- A small robot detects a white line with an infrared sensor that looks at the floor. Its body is translucent, so stray light must be kept off the sensor. This part does that and sets the sensor's height.
- Datum: the floor. The deck's top is at 6.4 mm and its underside at 4 mm.
- Sensor: 7 × 7 mm, 6 mm tall, hanging from the underside of its board. Its face must be 2.4 mm above the floor.
- Board: 30 mm long, with 3.2 mm holes 11 mm either side of the sensor. M3 screws pass through them into the deck.
- Deck opening: 10.5 mm square, corner radius 1.6 mm.
- The robot leans, so the floor can come 0.8 mm closer. Nothing may touch it.
- No load but the screws' clamping. 40 a year.

The heights settle most of it. A face at 2.4 mm and a 6 mm sensor put the board's underside at 8.4 mm, which is 2 mm above the deck. So the part has a 2 mm flange between board and deck, and a square tube through the opening.

The tube is 10 mm outside and 7.4 mm inside. That leaves 0.25 mm to the deck, 0.2 mm round the sensor, and walls 1.3 mm thick. It reaches 0.6 mm past the sensor's face to cut off light from the side. Its end is then 1.8 mm above the floor, or 1 mm when the robot leans.

Black PETG blocks the light, and printing suits 40 pieces with a tube on a flange. The flange lies on the print bed and the tube stands up, so no supports are needed. The flange is 30 mm long, as the board is, with 3.4 mm holes for the screws. A 0.3 mm chamfer helps the tube into the opening.

CAD program (FreeCAD, mm):

```python
"""Sensor shroud. Spaces the sensor board off the deck and keeps daylight from the sensor.

The board bears on z = 0, which is 8.4 mm above the floor; z points down at the floor.
"""

import FreeCAD as App
import Part
from FreeCAD import Vector

SIDES = (-1, 1)  # left, right
M3_CLEAR = 3.4
CORNER_R = 1.6  # the tube's outside corners, the same as the deck opening's
SENSOR_BOARD_L = 30
SENSOR_HOLE_X = 11
SHROUD_T, SHROUD_W, SHROUD_H, SHROUD_BORE = 2, 10, 6.6, 7.4


def centred_box(length, width, height):
    """Box centred on the z axis, standing on z = 0."""
    return Part.makeBox(length, width, height, Vector(-length / 2, -width / 2, 0))


def rounded_box(length, width, height, radius):
    """Centred box with its upright edges rounded."""
    box = centred_box(length, width, height)
    upright = [e for e in box.Edges if abs(e.CenterOfMass.z - height / 2) < 1e-4]
    return box.makeFillet(radius, upright)


plate = rounded_box(SENSOR_BOARD_L, SHROUD_W, SHROUD_T, 2)
tube = rounded_box(SHROUD_W, SHROUD_W, SHROUD_H, CORNER_R)
tube = tube.makeChamfer(0.3, [e for e in tube.Edges if e.CenterOfMass.z > SHROUD_H - 1e-4])
shroud = plate.fuse(tube).removeSplitter()

shroud = shroud.cut(centred_box(SHROUD_BORE, SHROUD_BORE, SHROUD_H))
for s in SIDES:
    shroud = shroud.cut(Part.makeCylinder(M3_CLEAR / 2, SHROUD_T, Vector(s * SENSOR_HOLE_X, 0, 0)))

result = shroud
Part.show(result)
```
